- Two of these, side by side, join a ball-screw carriage to the crank of an exoskeleton's joint.
- Pins: 10 mm, 112 mm apart. Each turns in a dry bush, 12 mm outside, good for 80 MPa.
- Datum: the crank pin, with the line to the other pin as axis.
- Obstacle: at one end of travel a fixed round bearing seat, 21.5 mm in radius, has its centre 42 mm along that line and 15.7 mm to one side of it.
- Slot between crank and case wall: 5 mm.
- Load: 2.6 kN on each link, pull or push, repeated.
- Greased, in a housing that is partly open on one side.
- Needed: 800 a year.

A straight bar would run into the bearing seat, so the link bows away from it. The bow's corner lies 40 mm from the crank pin, and its inner edge passes 15.7 + 7.4 = 23.1 mm from the seat's centre, which leaves 1.6 mm.

The bow costs bending. The section there is about 14.4 × 4 mm and lies 14.6 mm off the line of force: 2,600 × 14.6 / 138 = 275 MPa in a straight bar. The bow's inner edge has a radius of only 24 mm, which raises this by 18% to 325 MPa. With 45 MPa of direct stress that makes 370 MPa, in pull and push by turns. I choose 42CrMo4 for that, quenched and tempered to at least 1,100 MPa; soft plate would crack in time. With a ground edge it endures about 480 MPa, 1.3 times the need; a raw laser-cut edge may endure only half of that.

The bush sets the thickness. At 4 mm it sees 2,600 / (10 × 4) = 65 MPa; at 3 mm it would see 87, above its limit. The slot keeps 1 mm of play.

A flat outline suits laser cutting. Both long edges are cut 0.3 mm full and ground lengthwise to size, which takes off the rough, hardened skin. Both 12 mm eyes are then drilled and reamed in one jig, which fixes their distance. The eyes are 19 mm across.

The part in build123d (millimetres):

```python
"""Link."""

import math
from build123d import *

LINK_L = 112
PIN_D = 10
EYE_R = 9.5
LINK_T, LINK_W, LINK_KNEE = 4, 15, (40, 16)  # the link is cranked to pass the pivot bearings
CUT = Mode.SUBTRACT


class Rounded(BaseSketchObject):
    """A polygon through corners (x, y) or (x, y, radius)."""

    def __init__(self, *corners, mode=Mode.ADD):
        points, runs = [Vector(c[0], c[1]) for c in corners], []
        for k, corner in enumerate(corners):
            here, radius = points[k], corner[2] if len(corner) > 2 else 0
            back, on = (points[k - 1] - here).normalized(), (points[(k + 1) % len(points)] - here).normalized()
            half = math.radians(back.get_angle(on)) / 2
            reach = radius / math.tan(half)
            runs.append([here + back * reach, here + (back + on).normalized() * (radius / math.sin(half) - radius), here + on * reach] if radius else [here])
        edges = []
        for run, after in zip(runs, runs[1:] + runs[:1]):
            if len(run) > 1:
                edges.append(Edge.make_three_point_arc(*run))
            if (after[0] - run[-1]).length > 1e-6:
                edges.append(Edge.make_line(run[-1], after[0]))
        face = Face(Wire(edges))
        super().__init__(face if face.normal_at().Z > 0 else -face, mode=mode)


half = LINK_W / 2
with BuildPart() as link:
    with BuildSketch():
        Rounded((0, half), (LINK_KNEE[0], half - LINK_KNEE[1], 24), (LINK_L, half), (LINK_L, -half), (LINK_KNEE[0], -half - LINK_KNEE[1], 36), (0, -half))
        with Locations((0, 0), (LINK_L, 0)):
            Circle(EYE_R)
            Circle(PIN_D / 2 + 1, mode=CUT)
    extrude(amount=LINK_T)

result = link.part
```
